- Output flange of a robot joint drive: it joins the turning output to the limb.
- Depths run back from the limb's seating face.
- Limb: 54 mm recess, 1.5 mm deep; six M4 x 12 screws with 4 mm grip on a 38 mm circle, at 30°, 90° and so on.
- Seal: its lip runs at 54 mm diameter, 3.5 to 6.5 mm deep.
- Crossed-roller bearing: 50 mm bore, 5 mm wide, front face 6.5 mm deep.
- Planet carrier: front face 11.5 mm deep. Its three 5 mm drive pins pass into the limb at 0°, 120° and 240° on the same circle; it has M4 threads at 60°, 180° and 300°.
- An 8 mm tube is pressed in on the axis.
- Load: 70 N m of torque and as much tilt.
- 300 a year, greased inside.

The carrier's pins take the torque past this piece, so what it carries is tilt. Across six screws on 38 mm, the worst one pulls 4 x 70 / (6 x 0.038) = 1.2 kN. I turn the flange from 7075, strong enough to hold the M4 threads directly; the limb's screws reach 8 mm into it.

The step from 54 to 50 mm does two jobs. The larger diameter centres the limb and is the seal's track, and its shoulder stops the bearing ring. The carrier, drawn up from behind, clamps that ring. With a 50 mm seat 5 mm long, just as wide as the ring, the carrier would land on the flange too, and a ring ground slightly under 5 mm would be left unclamped. So the seat is 4.8 mm long: the flange's back face lies 11.3 mm deep, 0.2 mm short of the carrier, which bears on the ring alone.

Those three carrier screws sit in 7.5 mm counterbores, 4.5 mm deep, so their 4 mm heads stay below the face the limb lies on. All twelve holes share one circle at 30° steps. The closest pair still has 4 mm of metal between them, and one drilling set-up does them all.

The model, in build123d:

```python
"""Medium flange."""

import math
from dataclasses import dataclass
from build123d import *

SLIP = 0.03
LEAD = 0.5
BALL_PRESS = 0.01
CLEAR = {2: 2.4, 2.5: 2.9, 3: 3.4, 4: 4.5, 5: 5.5, 6: 6.6}
COUNTERBORE = {2.5: 5, 3: 6, 4: 7.5, 5: 9, 6: 10.5}
SINK = 2.24


@dataclass(frozen=True)
class Driver:
    """A driver board, with the parts that are sized by it."""
    name: str
    d: float
    bore: float
    screw: float
    screw_length: float
    screw_circle: float
    screw_angles: tuple
    ledge: float  # inner diameter of the ledge that it lies on
    socket_at: float
    socket: tuple  # across, along
    pins: tuple  # of the socket: pitch, hole
    pad_at: float
    pad: tuple
    tube: tuple  # centre tube: outside, bore
    ball: tuple  # rotor bearing: number, bore, outside, width
    rotor_magnet: tuple  # encoder ring: bore, outside
    output_magnet: float
    sun: tuple  # outside, bore, across the flats of its bore
    phases: tuple  # pads of the motor's leads: x, y of the middle one, pitch
    lead: float


@dataclass(frozen=True)
class Drive:
    """One size of joint module. Depths run back from the output flange's face, which is z = 0."""
    name: str
    d: float
    length: float
    nose: float  # depth of the spigot's tip
    face: float  # depth of the mounting face
    spigot: float
    pilot: float
    recess: float  # how deep the pilot enters a link
    boss: float  # a link's boss round the pilot
    seal: tuple  # outside, width
    wall: float  # depth of the output bearing
    cross: tuple  # crossed-roller bearing: bore, outside, width
    gear: tuple  # gear set: outside, ring bore, length
    first_stage: tuple  # its ring bore, and the length of its sun
    plate: tuple  # the output carrier's front plate, where it is let into the flange: diameter, depth
    stator: tuple  # outside, bore, stack, end turns
    yoke: float  # bore of the rotor's magnet yoke
    hub: float
    web: float
    floor: float
    rim: float  # bore of the cover's rim
    mount: tuple  # thread, circle
    link: tuple  # thread, circle, grip, screw length
    pin: tuple  # diameter, height above the flange
    ring_screws: tuple  # count, length
    carrier_screws: tuple  # thread, length, depth of the head's seat
    rim_screws: tuple  # thread, length, count
    driver: Driver
    torque: tuple  # motor: continuous, peak, N m

    gear_at = property(lambda d: d.wall + d.cross[2])
    bulkhead_at = property(lambda d: d.gear_at + d.gear[2])
    sun_at = property(lambda d: d.bulkhead_at - d.first_stage[1])
    stack_at = property(lambda d: d.bulkhead_at + d.web + 0.5 + d.stator[3])
    stack_end = property(lambda d: d.stack_at + d.stator[2])
    balls_end = property(lambda d: d.bulkhead_at + 2 * d.driver.ball[3])
    disc_at = property(lambda d: d.balls_end + HUB_LIP + 1)
    rim_at = property(lambda d: d.stack_end + d.stator[3] + 1)
    housing_end = property(lambda d: d.length - COVER_LIP)
    rim_screw_at = property(lambda d: min((d.rim_at + d.housing_end) / 2 - 0.3, d.housing_end - SINK * d.rim_screws[0] / 2 - 0.9))
    ledge_at = property(lambda d: d.length - d.floor - PAD)
    magnet_at = property(lambda d: d.ledge_at - BOARD - SENSOR_GAP - MAGNET)
    ring_holes = property(lambda d: bolt_circle(d.mount[1] + 1, spaced(d.ring_screws[0])))
    tube_end = property(lambda d: d.magnet_at + MAGNET)


BOARD = 1.6
PAD = 1
MAGNET = 2
SENSOR_GAP = 1.9
HUB_LIP = 1.5
COVER_LIP = 2
CARRIER_GAP = 0.2  # between flange and carrier, so that the carrier clamps the output bearing's ring alone
PIN_ANGLES, CARRIER_ANGLES, BOLT_ANGLES = (0, 120, 240), (60, 180, 300), (30, 90, 150, 210, 270, 330)
SMALL_DRIVER = Driver("Small", d=44, bore=6, screw=2, screw_length=5, screw_circle=38, screw_angles=(90, 270), ledge=34,
                      socket_at=11, socket=(6, 14), pins=(5, 1.9), pad_at=-10.5, pad=(7, 19), tube=(8, 6), ball=(6801, 12, 21, 5),
                      rotor_magnet=(15, 21), output_magnet=12, sun=(14.5, 12, 11), phases=(-11.4, 3.7, 8.5), lead=1.2)
MEDIUM = Drive("Medium", d=84, length=54, nose=2.5, face=4, spigot=61, pilot=54, recess=1.5, boss=59, seal=(58, 3), wall=6.5, cross=(50, 61, 5),
               gear=(76, 62, 15), first_stage=(62, 7.5), plate=(),
               stator=(78, 55, 9, 2.5), yoke=46, hub=26, web=2, floor=4, rim=69, mount=(4, 69), link=(4, 38, 4, 12),
               pin=(5, 3.5), ring_screws=(3, 8), carrier_screws=(4, 12, 4.5), rim_screws=(3, 8, 4), driver=SMALL_DRIVER, torque=(0.9, 2.5))
CUT = Mode.SUBTRACT
STANDING = (Align.CENTER, Align.CENTER, Align.MIN)


def polar(r, angle, centre=(0, 0)):
    return centre[0] + r * math.cos(math.radians(angle)), centre[1] + r * math.sin(math.radians(angle))


def bolt_circle(d, angles):
    return [polar(d / 2, a) for a in angles]


def spaced(count, first=0):
    return [first + 360 * k / count for k in range(count)]


def chamfered(points):
    """A profile of (r, z) or (r, z, chamfer), with its corners cut."""
    out = []
    for before, point, after in zip(points[-1:] + points, points, points[1:] + points[:1]):
        if len(point) == 2:
            out.append(point)
            continue
        for other in (before, after):
            share = point[2] / math.dist(point[:2], other[:2])
            out.append((point[0] + (other[0] - point[0]) * share, point[1] + (other[1] - point[1]) * share))
    return out


def drawn(points, radius=0, bosses=(), discs=()):
    """A sketch: a polygon with discs (centre, r) added and bosses (centre, r) taken out, its corners rounded."""
    area = sum(a[0] * b[1] - a[1] * b[0] for a, b in zip(points, points[1:] + points[:1]))
    with BuildSketch() as sketch:
        Polygon(*(points if area > 0 else points[::-1]), align=None)
        for circles, mode in ((discs, Mode.ADD), (bosses, CUT)):
            for centre, r in circles:
                with Locations(centre):
                    Circle(r, mode=mode)
        if radius:
            edges = sketch.edges()
            ways = lambda v: [e.tangent_at(t) for e in edges for t in (0, 1) if (e.position_at(t) - Vector(v)).length < 1e-4]
            fillet([v for v in sketch.vertices() if ways(v)[0].cross(ways(v)[1]).length > 0.01], radius)
    return sketch.sketch


def rounds(plane, points, d, z0, z1, mode=CUT):
    """Holes, or with Mode.ADD bosses, from z0 to z1 over the plane."""
    with Locations(*[plane.location * Pos(x, y, min(z0, z1)) for x, y in points]):
        return Cylinder(d / 2, abs(z1 - z0), align=STANDING, mode=mode)


def spun(profile, plane=Plane.XY, mode=Mode.ADD):
    """A profile of (r, z) revolved about the plane's normal."""
    upright = Plane(plane.origin, x_dir=plane.x_dir, z_dir=-plane.y_dir)
    return revolve(upright * drawn(chamfered(profile)), Axis(plane.origin, plane.z_dir), mode=mode)


def flange_profile(d):
    tube, seat = d.driver.tube[0] / 2, (d.cross[0] + BALL_PRESS) / 2
    end = d.gear_at - CARRIER_GAP
    back = d.gear_at - d.plate[1] if d.plate else end
    recess = [(d.plate[0] / 2, -end, 0.3), (d.plate[0] / 2, -back)] if d.plate else []
    return [(tube, 0, LEAD), ((d.pilot - SLIP) / 2, 0, LEAD), ((d.pilot - SLIP) / 2, -d.wall), (seat, -d.wall),
            (seat, -end, LEAD), *recess, (tube, -back, LEAD)]


d = MEDIUM

circle, (m, _, head_seat) = d.link[1], d.carrier_screws
with BuildPart() as flange:
    spun(flange_profile(d))
    rounds(Plane.XY, bolt_circle(circle, BOLT_ANGLES), d.link[0], 0, -d.gear_at)
    rounds(Plane.XY, bolt_circle(circle, PIN_ANGLES), d.pin[0], 0, -d.gear_at)
    rounds(Plane.XY, bolt_circle(circle, CARRIER_ANGLES), CLEAR[m], 0, -d.gear_at)
    rounds(Plane.XY, bolt_circle(circle, CARRIER_ANGLES), COUNTERBORE[m], 0, -head_seat)

result = flange.part
```
